Each rotor of a toy quadcopter turns at up to 11,700 rpm on a shaft that also keeps it from lifting out. From the underside of the lower bush, two bronze bushes of 1.2 mm bore lie at 0 to 2 and 12.4 to 14.4 mm; an acetal gear above has a plain 1.0 mm bore from 14.7 to a closed end at 20.0, and must turn with the shaft, not on it. The shaft goes in from below, before the gear; under the lower bush there is room for 1.8 mm round the axis and 2.5 mm down. Thrust pulls up with 0.23 N, and the gear teeth push sideways with up to 1 N at 16.8 mm. Yearly need: 120,000.

Thrust pulls upward, so the shaft needs a stop under the lower bush. Heading wire forms one in a stroke, 2.0 mm across and 0.7 thick, with no turning waste or separate ring.

The journal is 1.16 mm, 0.04 less than the bushes' bore. It is hardened and ground there, since it slides at 0.7 m/s; 420 stainless takes the hardening and resists rust.

Above the bushes the shaft steps down to 1.0 mm and carries a knurl 1.08 mm over its crests, 4 mm long. That bites into the gear's 1.0 mm bore yet passes through the bushes with 0.06 mm a side, so the shaft can go in from below without scoring them. The end is chamfered and stops on the bore's floor, which sets the rotor's end float.

Bending is worst in the 1.0 mm part at the upper bush: 1 N x 2.3 mm / 0.098 mm³ = 23 MPa, far below the steel's strength.

The model, in CadQuery:

```python
"""Rotor shaft. Its head takes the thrust under the lower bush; its knurled end is thinner than the journal.

The underside of the lower bush lies at z = 7.6, and +z is up.
"""

import cadquery as cq

GAP = 0.1  # how far the journal runs on above the upper bush
CARRIER_TOP = 22.0  # top of the upper bush
CARRIER_BOTTOM = 7.6  # underside of the lower bush
SHAFT_D, SHAFT_TOP, SHAFT_HEAD, JOURNAL_TOP = 1.16, 27.6, (2.0, 0.7), CARRIER_TOP + GAP
KNURL_D, KNURL_BLANK, KNURL_L = 1.08, 1.0, 4.0  # its crests pass through the bushes with 0.06 a side


shaft = (
    cq.Workplane("XY", origin=(0, 0, CARRIER_BOTTOM))
    .circle(SHAFT_D / 2)
    .extrude(JOURNAL_TOP - CARRIER_BOTTOM)
    .faces(">Z")
    .workplane()
    .circle(KNURL_BLANK / 2)
    .extrude(SHAFT_TOP - KNURL_L - JOURNAL_TOP)
    .faces(">Z")
    .workplane()
    .circle(KNURL_D / 2)
    .extrude(KNURL_L)
    .faces(">Z")
    .edges()
    .chamfer(0.15)
    .faces("<Z")
    .workplane()
    .circle(SHAFT_HEAD[0] / 2)
    .extrude(SHAFT_HEAD[1])
    .faces("<Z")
    .edges()
    .fillet(0.2)
)

result = shaft
```
